The body of a robot's drive wheel, between a soft tyre and a motor shaft. Two are needed per robot, 6,000 a year. Datum: the tyre's inner side, z outward.

- Tyre: 80 outside, 22 wide, moulded straight onto this part; it must not creep round.
- Bearings: two of 24 outside, 5 wide, from z 0 to 10, gripped by their outer rings.
- Drive: a steel hexagon 11.9 across flats, its corners rounded to 0.8, from z 11 to 18.5, on a 6 mm shaft that ends at z 17. An M3 screw into the shaft's end holds the wheel on.
- Torque up to 1.5 N·m; up to 75 N on the tyre.
- Indoor use, with dust and hair.

With 1.5 N·m on the hexagon, each face presses on one half only, about 3 by 7.5 mm. If the pressure rises evenly from the face's middle, it averages about 6 MPa and reaches 11 at the edge; ABS yields at about 40. Play and the pocket's draft put the load first on the edges at the far end, where the ABS beds in a little. So the hub can be one moulding.

The outer face is a disc 2.5 mm thick, joined to a rim of 64 mm. Six ribs 1.7 mm thick tie the rim to the bearing barrel. A ring-shaped groove from outside cores the thick middle round the hexagon. Six keys, 4.2 mm wide and 3 mm long, stand out about 1.3 mm from the rim so that the tyre can't turn on it.

The hexagonal pocket tapers with the mould's draft. The bearings can't accept draft, so their seat is bored after moulding to 23.95 mm, a light press fit, against a shoulder at z 10.

Beyond the hexagon a 2 mm web remains. The screw clamps it and the steel hexagon against the shaft's end, and that sets the wheel's place.

The model, in CadQuery:

```python
"""Wheel hub."""

import math
import cadquery as cq

DRAFT = 0.6
ROOT = 1.2
CLEAR = 3.4
WHEEL_W = 22
RIM_R = 32
DRIVER, DRIVER_Z = 12, (11, 18.5)  # hexagon across flats, and its place in the hub
HUB_SEAT = 23.95


def lean(length, draft=DRAFT):
    return length * math.tan(math.radians(draft))


def make_wheel_hub():
    w = WHEEL_W
    hub = (
        cq.Workplane("XZ")
        .polyline([(0, 11), (10.8, 11), (10.8, 10), (HUB_SEAT / 2, 10), (HUB_SEAT / 2, 0.5), (HUB_SEAT / 2 + 0.5, 0),
                   (14.3, 0), (14.55, w - 2.5), (RIM_R - 2.6, w - 2.5), (RIM_R - 2.2, 0), (RIM_R + 0.25, 0), (RIM_R, w),
                   (12.1, w), (12, 13.5), (9.1, 13.5), (9, DRIVER_Z[1] + 2), (0, DRIVER_Z[1] + 2)])
        .close()
        .revolve(360, (0, 0, 0), (0, 1, 0))
        .edges(cq.selectors.BoxSelector((-1, -1, w - 2.6), (1, 1, w - 2.4)))
        .fillet(ROOT)
    )

    less = lean(w - 6)
    rib = (
        cq.Workplane("XY", origin=(22, 0, 4))
        .rect(17 - 2 * less, 1.7 - 2 * less)
        .workplane(offset=w - 6)
        .rect(17, 1.7)
        .loft(ruled=True)
    )
    more = lean(12)
    key = (
        cq.Workplane("XY", origin=(RIM_R + 0.5, 0, 0))
        .rect(3 + 2 * more, 4 + 2 * more)
        .workplane(offset=12)
        .rect(3, 4)
        .loft(ruled=True)
        .intersect(cq.Workplane("XY").circle(RIM_R + 1.5).extrude(3))
    )
    for i in range(6):
        hub = hub.union(rib.rotate((0, 0, 0), (0, 0, 1), 60 * i))  # ribs
    for i in range(6):
        hub = hub.union(key.rotate((0, 0, 0), (0, 0, 1), 30 + 60 * i))  # keys for the tyre

    driver = (
        cq.Workplane("XY", origin=(0, 0, DRIVER_Z[0]))
        .polygon(6, (DRIVER + 0.2) / math.cos(math.radians(30)))
        .extrude(DRIVER_Z[1] - DRIVER_Z[0], taper=DRAFT)
    )
    screw = cq.Workplane("XY", origin=(0, 0, 15)).circle(CLEAR / 2).extrude(8)
    return hub.cut(driver).cut(screw)


result = make_wheel_hub()
```
